A petrol lighter's sprung lid needs a floor that guides the flame snuffer and gives the catch something to hold.

Datum: case centre; X toward the button, Y up; hinge at X -20.8, Y 11.
- Lid: 8.6 mm wide inside, mouth at Y 13.1. Its rim, rounded into the faces, leaves room up to X 20.3 at Y 14.1. Two ears rest on the piece's top at Y 14.1, up to X 3.4.
- Snuffer: 5.0 mm body at X 5, needing 0.3 mm of float all round. Its 6.3 mm collar rests on top, inside a cup of 7.8 mm outside diameter soldered there.
- Catch: a leaf 5.0 mm wide, leaning 19 degrees toward the hinge and crossing Y 13.7 at X 16.8. Its window is 3.0 mm wide and 2.0 mm high, with its upper edge at Y 14.05. Its rounded tip reaches back to about X 11 when pressed.
- The catch must slide off without drawing the lid down.
- Load at the catch: 2 N always, 23 N if a thumb forces the lid.
- Quantity: 30,000 a year.

I make floor and hook from one strip of C260 brass, 0.8 mm thick, pressed and bent once. It solders to lid and ears and stays soft enough to be set with pliers.

The plate is 8.5 mm wide and runs from X 0.9 to 20.2. A 5.6 mm hole guides the snuffer, and its edge still holds the collar. The window for the catch runs from X 10.5, clear of the pressed tip, to 18.1. It is 5.5 mm wide, so the catch's round tip centres the lid as it shuts.

From the window's front edge a nib 1.6 mm wide points back toward the hinge, bent down 19 degrees. That sets it square to the catch, which can slide off along it. It has 0.7 mm to each side in the catch's window. Under 23 N on a 1.25 mm arm the nib sees about 170 MPa, so the strip must not be annealed.

The model, in FreeCAD:

```python
"""Lid plate. Carries the snuffer, and the nib that the catch holds.

X is the brief's X; Z is the brief's Y, measured up from the plate's underside at Y 13.3."""

from math import cos, radians, sin

import FreeCAD as App
import Part
from FreeCAD import Vector


def polar(r, angle):
    return Vector(r * cos(radians(angle)), 0, r * sin(radians(angle)))


CASE_T = 10.0
GAP = 0.1
LID_T = 0.7
LID_INSIDE = CASE_T / 2 - LID_T
WICK_X = 5.0
SNUFFER_D = 5.0
FLOAT = 0.6
BUTTON_ANGLE = 19
CATCH_W = 5.0
KEEPER_T = 0.8
KEEPER_X = (0.9, 20.2)
KEEPER_WINDOW = (10.5, 18.1)
KEEPER_PLAY = 0.5
NIB_W, NIB_R, NIB_ROOT, NIB_L = 1.6, 0.7, 17.5, 2.0  # it lets go at 0.9 mm and 4.5 to 7 N on the button
NIB_KNEE = Vector(NIB_ROOT, 0, KEEPER_T / 2)
NIB_LINE = [Vector(KEEPER_WINDOW[1], 0, KEEPER_T / 2), NIB_KNEE, NIB_KNEE - polar(NIB_L, BUTTON_ANGLE)]  # square to the catch, which slides off without drawing the lid down


def upright_edges(shape):
    return [e for e in shape.Edges if abs(e.tangentAt(e.FirstParameter).z) > 0.99]


def nearest_edge(shape, point):
    return min(shape.Edges, key=lambda e: e.CenterOfMass.distanceToPoint(point))


def bent_nib():
    """Strip of thickness KEEPER_T bent along the nib's middle line, with inside radius NIB_R."""
    root, knee, tip = NIB_LINE
    at_root = polar(KEEPER_T / 2, 90)
    at_knee = polar(KEEPER_T / 2 / cos(radians(BUTTON_ANGLE / 2)), 90 + BUTTON_ANGLE / 2)
    at_tip = polar(KEEPER_T / 2, 90 + BUTTON_ANGLE)
    outside, inside = knee + at_knee, knee - at_knee
    points = [root + at_root, outside, tip + at_tip, tip - at_tip, inside, root - at_root]
    profile = Part.Face(Part.makePolygon(points + points[:1]))
    profile.translate(Vector(0, -NIB_W / 2, 0))
    nib = profile.extrude(Vector(0, NIB_W, 0))
    nib = nib.makeFillet(NIB_R + KEEPER_T, [nearest_edge(nib, outside)])
    return nib.makeFillet(NIB_R, [nearest_edge(nib, inside)])


def keeper_plate():
    """The lid plate without its nib; the catch's round tip enters the window and centres the lid."""
    width, (x0, x1) = 2 * LID_INSIDE - GAP, KEEPER_WINDOW
    window_w = CATCH_W + KEEPER_PLAY
    window = Part.makeBox(x1 - x0, window_w, KEEPER_T, Vector(x0, -window_w / 2, 0))
    window = window.makeFillet(0.9, upright_edges(window))
    wick_hole = Part.makeCylinder((SNUFFER_D + FLOAT) / 2, KEEPER_T, Vector(WICK_X, 0, 0))
    plate = Part.makeBox(KEEPER_X[1] - KEEPER_X[0], width, KEEPER_T, Vector(KEEPER_X[0], -width / 2, 0))
    plate = plate.makeFillet(
        width / 2 - GAP, [e for e in upright_edges(plate) if e.CenterOfMass.x > KEEPER_X[1] - 0.01]
    )
    plate = plate.makeFillet(0.4, [e for e in upright_edges(plate) if e.CenterOfMass.x < KEEPER_X[0] + 0.01])
    return plate.cut(window).cut(wick_hole)


result = keeper_plate().fuse(bent_nib()).removeSplitter()
Part.show(result)
```
